- Joins a wheel's gearmotor to two linear bush blocks, so that the wheel can move up and down. 3,000 needed a year.
- Datum: wheel axis, on the motor's mounting face; z points to the wheel, y up.
- Gearmotor: 56 mm round nose through the part, four M5 threads on a 74 mm circle at 45°.
- Bush blocks: 42 wide, 70 high, centred at x ±103, y +17. Their seats lie at z = 12. Each has four M5 threads at 30.5 x 50 mm.
- The wheel's rim, 150 mm across, starts at z = 14.
- Keep 25 mm off the floor, which is at y = -75.
- Loads: up to 242 N upward at the wheel, 34 mm from the datum face, and 21 N m of motor torque.
- M5 x 20 screws are in stock.

Motor face and block seats are parallel and 12 mm apart, so a flat plate does the job. A 12 mm aluminium blank is laser-cut. Bore and screw holes are then machined in one set-up, which places the motor between the blocks to within the screws' 0.5 mm of play. The plate's two faces keep the wheel axis square to the rods, so the blank must be flat and its faces parallel.

The plate is 248 mm wide, enough to back both blocks fully. At the bottom it narrows to a tongue that ends 42 mm under the axis, 33 mm above the floor.

At 12 mm it stays 2 mm clear of the rim and leaves 8 mm of each M5 x 20 screw in its thread. The load is light for this section: each block takes half of the 21 N m, which puts about 90 N on each of its four screws. A 0.5 mm chamfer on the motor side leads the nose in.

The model, in build123d:

```python
"""Wheel bracket."""

import math
from build123d import *

def four(x, y):
    return [(x, y), (x, -y), (-x, y), (-x, -y)]


def polar(r, angle):
    return r * math.cos(math.radians(angle)), r * math.sin(math.radians(angle))


ROD_X = 103
AXLE_Z = 75
BLOCK_W = 42
BLOCK_L = 70
BLOCK_PITCH = (30.5, 50)
BLOCK_LOW = 57
BRACKET_T, BRACKET_LOW, BRACKET_CORNER = 12, -42, 8
TIE_PCD = 74
TIES = [polar(TIE_PCD / 2, 45 + 90 * k) for k in range(4)]
NOSE_D = 56
CLEAR = {3: 3.4, 4: 4.5, 5: 5.5, 6: 6.6, 8: 9}
Z = Vector(0, 0, 1)


def outline(points, plane=Plane.XY):
    """A polygon in which a point's third number is a corner radius."""
    with BuildSketch(plane) as sketch:
        with BuildLine():
            Polyline([p[:2] for p in points], close=True)
        make_face()
        for point in points:
            if len(point) == 3:
                fillet(sketch.vertices().sort_by_distance((*point[:2], 0))[0], point[2])
    return sketch.sketch


BLOCK_MID = BLOCK_LOW + BLOCK_L / 2 - AXLE_Z
BLOCK_SCREWS = [(x + u, BLOCK_MID + v) for x in (-ROD_X, ROD_X) for u, v in four(BLOCK_PITCH[0] / 2, BLOCK_PITCH[1] / 2)]


def bracket_outline():
    end, low, high = ROD_X + BLOCK_W / 2, BLOCK_MID - BLOCK_L / 2, BLOCK_MID + BLOCK_L / 2
    right = [(34, BRACKET_LOW, BRACKET_CORNER), (34 + low - BRACKET_LOW, low, BRACKET_CORNER), (end, low, 4), (end, high, 4)]
    return outline(right + [(-x, y, r) for x, y, r in right[::-1]])


with BuildPart() as bracket:
    extrude(bracket_outline(), BRACKET_T, dir=Z)
    Hole(NOSE_D / 2)
    chamfer(bracket.edges().filter_by(GeomType.CIRCLE).filter_by(lambda e: abs(e.radius - NOSE_D / 2) < 0.01).sort_by(Axis.Z)[0], 0.5)
    with Locations(*TIES, *BLOCK_SCREWS):
        Hole(CLEAR[5] / 2)

result = bracket.part
```
